In a universal joint, this ring decides where a taper roller bearing's inner ring stops on its pin, and so the joint's centring and preload.

- Pin: 15.005 mm diameter, with a 1 mm root radius at its shoulder.
- Shoulder: a 20 mm square face, 21 mm from the joint's centre.
- Inner ring: its small face, 15 to 21 mm in diameter, lies nominally 24.25 mm from the centre. The true gap is measured in each joint with the bearings under their preload of 0.8 kN, and must be met within 0.005 mm.
- A lock nut clamps the stack with 9 kN.
- The bearing's block swings round the part; its bore there is 30 mm.
- 288 are needed a year, each matched to its place.

Only the thickness matters to the micrometre, so the ring is turned and parted from bar with stock on both faces, then ground to its measured gap, 3.25 mm nominal.

The bore is 15.1 mm. It slips over the pin without steering it, since the bearing is located by the pin itself. A 1 mm chamfer at one end of the bore clears the pin's root radius; without it the ring would ride on the radius and not reach the shoulder.

The outside, 21 mm, matches the inner ring's small face and stays 4.5 mm clear of the swinging block. At the chamfered end about 108 mm² bears on the shoulder: 9,000/108 = 83 MPa, which 42CrMo4 takes without settling.

The part in CadQuery (millimetres):

```python
"""Trunnion spacer. z = 0 is the chamfered face, on the pin's shoulder 21 mm from the joint's centre; z points outward along the pin."""

import cadquery as cq

TAPER_BORE = 15
TAPER_T = 11.75
TAPER_INNER_W = 11
BLOCK_IN = 21  # from the joint's centre to a block's inner face
BLOCK_LIP_T = 2.5
TAPER_R = BLOCK_IN + BLOCK_LIP_T  # to the outer ring's back
CROSS_BODY = 2 * BLOCK_IN
CROSS_ROOT = 1
TAPER_FRONT, TAPER_FRONT_D = TAPER_T - TAPER_INNER_W, 21  # the inner ring's small face, from the outer ring's back
SPACER_BORE, SPACER_T = TAPER_BORE + 0.1, TAPER_R + TAPER_FRONT - CROSS_BODY / 2

# The chamfer clears the trunnion's root.
spacer = (
    cq.Workplane("XY")
    .circle(TAPER_FRONT_D / 2)
    .circle(SPACER_BORE / 2)
    .extrude(SPACER_T)
    .faces("<Z")
    .edges(cq.selectors.RadiusNthSelector(0))
    .chamfer(CROSS_ROOT)
)

result = spacer
```
